Two of these hold the handle strip on the front of an instrument's steel lid, so we need 400 a year. The strip and a 1 mm baffle behind it are each held by the same two M4 screws, driven from the front. There is no good room for a spanner behind them.

Take the screw's axis at the baffle's rear face as datum. There the underside of the lid's 1 mm top sheet is 23.8 mm above, and it rises 7.3 degrees toward the rear. The top must stay smooth outside. The cabinet's rim lies 13 mm below the axis, and the baffle has a wall 12 mm to one side.

If someone shoves the open lid by its handle, allow 30 N along one screw.

The lug has to hang from the lid's top and offer a thread to a screw that comes from the front. A bent tab in 2 mm DC01 does both. It is laser cut, 18 mm wide, and welded to the underside of the top, so nothing shows above.

Its upper leg is 18 mm long and follows the 7.3 degree slope, so it lies flat for welding. The other leg hangs straight down behind the baffle and ends 8 mm below the screw, clear of the rim. A 5.4 mm hole takes a pressed-in M4 nut.

With 30 N along the screw, the bend 23.8 mm higher sees at most 714 N mm. Divided by 18 x 2² / 6 = 12 mm³, that is 60 MPa. Half the width, 9 mm, also stays clear of the wall beside it. Left and right are the same piece.

The part in build123d (millimetres):

```python
"""Handle lug."""

from math import cos, radians, sin, tan
from build123d import *

SHEET = 1
BRACKET_T = 2
BEND_R = 1.5
CLINCH = {3: (4.2, 6.3, 1.5), 4: (5.4, 7.9, 2), 5: (6.4, 8.7, 2)}  # self-clinching nut: hole, body, height
LENGTH = 630
Y_FRONT = -LENGTH / 2
Z_RIM = 261
Z_DECK = 334
LID_GAP = 1
LID_SLOPE = 7.3
Y_CREASE = -35
STRIP_H = 24
STRIP_T = 4
STRIP_RECESS = 0.5
Y_STRIP, Z_STRIP = Y_FRONT + STRIP_RECESS, Z_RIM + LID_GAP + STRIP_H / 2
X, Y, Z = Vector(1, 0, 0), Vector(0, 1, 0), Vector(0, 0, 1)


def at(point, way=Z, along=None):
    """A place whose z axis points along way."""
    return Location(Plane(point, x_dir=along or (Y if abs(Vector(way).X) > 0.9 else X), z_dir=way))


def lid_top_z(y):
    return Z_DECK - (Y_CREASE - y) * tan(radians(LID_SLOPE))


def folded(points, t=SHEET, radii=None):
    """The section of a folded sheet. The points run along one face, the metal lies to their left; radii are inside radii."""
    p = [Vector(*q) for q in points]
    ways = [(b - a).normalized() for a, b in zip(p, p[1:])]
    lefts = [Z.cross(w) for w in ways]
    with BuildSketch() as section:
        with BuildLine():
            for depth in (0, t):
                last = p[0] + lefts[0] * depth
                for k, inside in enumerate(radii or [max(BEND_R, t)] * (len(p) - 2)):
                    radius = inside + t * (ways[k].cross(ways[k + 1]).Z > 0)
                    setback = radius * tan(radians(ways[k].get_angle(ways[k + 1])) / 2)
                    start, end = p[k + 1] - ways[k] * setback + lefts[k] * depth, p[k + 1] + ways[k + 1] * setback + lefts[k + 1] * depth
                    if (start - last).length > 1e-6:
                        Line(last, start)
                    TangentArc(start, end, tangent=ways[k])
                    last = end
                Line(last, p[-1] + lefts[-1] * depth)
            Line(p[0], p[0] + lefts[0] * t)
            Line(p[-1], p[-1] + lefts[-1] * t)
        make_face()
    return section.sketch


def holes(places, d, depth=4):
    with Locations(*places):
        Hole(d / 2, depth)


slope = radians(LID_SLOPE)
top = lid_top_z(Y_STRIP + STRIP_T + SHEET) - SHEET / cos(slope) - Z_STRIP
with BuildPart() as lug:
    extrude(Plane.YZ * folded([(18 * cos(slope), top + 18 * sin(slope)), (0, top), (0, -8)], BRACKET_T), amount=9, both=True)
    holes([at((0, 0, 0), Y)], CLINCH[4][0])

result = lug.part
```
